A thin steel gear cup is bolted by its boss to an output flange. This piece spreads the screws' load over the boss and centres the cup. z counts from the reducer's mounting face toward the output.

- Boss: z = 36 to 40, bore 26, outside 52. From radius 27.5 outward the cup is only 0.6 thick, and flexes.
- Flange: 26 H7 bore from z = 40 to 57; another part's spigot fills it from z = 49.
- Eight M8 x 18 screws on a 40 circle from 22.5°, heads 13 across and 8 high, 22 kN each.
- Four 5 mm dowels on 34 end at z = 36 and must not work out.
- The heads must stay above z = 24, clear of the motor shaft's end plate.
- Greased; 3,000 a year.

Two surfaces matter, the clamping face and the spigot, so both are turned in one chucking and come out square to each other. Under each head 22 kN rests on 77 mm², about 285 MPa, which C45 carries without hardening.

The spigot is 25.98 across. It runs through the boss and 6 mm into the flange, to z = 46, so cup and flange share one centre, and it stops 3 short of the other spigot.

The plate is 3.5 thick, which puts the heads' ends at z = 24.5. It is 54 across, just wider than the heads' circle. Its edge toward the cup has a 1.5 radius, so contact ends at radius 25.5 and the flexing part never bends over a corner. It has no holes at the dowels and so keeps them in. The bore is 20.

CAD program (build123d, mm):

```python
"""Clamp ring. Its spigot centres the cup on the output flange; its edge is rounded away from the diaphragm."""

from build123d import *

EDGE = 0.5
LEAD_IN = 0.3
SLIP = 0.02
OUTPUT_BORE = 26
CUP_SCREW_PCD = 40
CUP_SCREW_COUNT = 8
FLOOR_Z = 36
CUP_HOLE_D = 8.4
CLAMP_D, CLAMP_Z, CLAMP_NOSE_R = 54, 32.5, 1.5  # the screws' heads end at z = 24.5, clear of the motor shaft's end plate
CLAMP_BORE, CLAMP_END_Z = 20, 46


def half_section(corners):
    """Half the section of a turned piece, from corners (diameter, z). A third size breaks the corner: a chamfer, or a radius if negative."""
    with BuildSketch(Plane.XZ) as section:
        Polygon(*[(d / 2, z) for d, z, *_ in corners], align=None)
        for d, z, size in sorted((corner for corner in corners if len(corner) == 3), key=lambda corner: corner[2]):
            corner = section.vertices().sort_by_distance((d / 2, z, 0))[0]
            chamfer(corner, size) if size > 0 else fillet(corner, -size)
    return section.sketch


spigot = OUTPUT_BORE - SLIP
with BuildPart() as clamp:
    revolve(half_section([
        (CLAMP_BORE, CLAMP_Z, LEAD_IN), (CLAMP_D, CLAMP_Z, LEAD_IN), (CLAMP_D, FLOOR_Z, -CLAMP_NOSE_R), (spigot, FLOOR_Z),
        (spigot, CLAMP_END_Z, EDGE), (CLAMP_BORE, CLAMP_END_Z, LEAD_IN)]), Axis.Z)
    with Locations((0, 0, FLOOR_Z)), PolarLocations(CUP_SCREW_PCD / 2, CUP_SCREW_COUNT, 180 / CUP_SCREW_COUNT):
        Hole(CUP_HOLE_D / 2)

result = clamp.part
```
